Four of these feet set a robot's removable base cover down on four fixed pins, always in the same place. Take the pin's axis and the top of its 12 mm shoulder as datum. Above the shoulder the pin is 6 mm in diameter and 8 mm high, ending in a 3 mm tip. The cover's inner wall, 3 mm ABS, stands 13.8 mm from the axis at shoulder height and leans 3 degrees toward it going up. The cover weighs about 1 kg and is lifted off by hand without a view of the pins. When the robot drives into its dock, up to 85 N acts on one foot, along the wall. Indoor use; 600 a year.

The foot has to join a leaning wall to a pin, and nobody sees the two meet. It is sintered in PA12, which gives the leaning face without a tool, and bonded to the cover.

An 8 mm thick base lies on the pin's shoulder. Its 8 mm hole leaves 1 mm of play on each side of the pin, as four feet must drop onto four pins together. The mouth widens to 9 mm; with the 3 mm tip it catches a pin that is 3 mm off.

Against the wall the foot rises to 30 mm and is 30 mm wide, which gives the adhesive about 900 mm². The docking load puts 85/900 = 0.09 MPa of shear on it. The lever of 13.8 mm adds 85 x 13.8/4,500 = 0.26 MPa. The upright web is 5 to 7 mm thick, as its back follows the wall.

CAD program (CadQuery, mm):

```python
"""Cover foot. Drawn from the robot's middle at ground level: the pin's axis stands at x = 216, y = 0, the top of its shoulder lies at z = 86, and the wall is toward +x."""

import math
import cadquery as cq

BASE_W, SIDE_R = 480, 2200  # plan: bowed sides
FORMED = 3  # wall of the vacuum-formed ABS covers
COVER = [(7, 82, 0), (13, 194, 5), (19, 194.5, 3), (41, 224, 6), (60, 224, 0)]
LUG_X = 216
COVER_SEAT = (12, 12)
COVER_FOOT_HOLE = 8
FLOOR_Z = 70
FLOOR_T = 4
FLOOR_TOP = FLOOR_Z + FLOOR_T

seat = FLOOR_TOP + COVER_SEAT[1]

# the inside of the cover's bowed side wall, a cone round the centre of the bow
(inset_0, z_0, _), (inset_1, z_1, _) = COVER[:2]
wall = FORMED * math.hypot(inset_1 - inset_0, z_1 - z_0) / (z_1 - z_0)  # measured level
inside = (
    cq.Workplane("XZ", origin=(BASE_W / 2 - SIDE_R, 0, 0))
    .polyline([
        (0, z_0),
        (-(SIDE_R - inset_0 - wall), z_0),
        (-(SIDE_R - inset_1 - wall), z_1),
        (0, z_1),
    ])
    .close()
    .revolve(360, (0, 0), (0, 1))
)

foot = (
    cq.Workplane("XZ")
    .polyline([
        (LUG_X - 8, seat),
        (BASE_W / 2, seat),
        (BASE_W / 2, seat + 30),
        (LUG_X + 7, seat + 30),
        (LUG_X + 7, seat + 8),
        (LUG_X - 8, seat + 8),
    ])
    .close()
    .extrude(15, both=True)
)

# a hole for a pin, with a funnel at its mouth
foot = (
    foot.faces("<Z")
    .workplane(origin=(LUG_X, 0, seat))
    .hole(COVER_FOOT_HOLE, 8)
    .faces("<Z")
    .edges("%CIRCLE")
    .chamfer(0.5)
)

result = foot.intersect(inside)
```
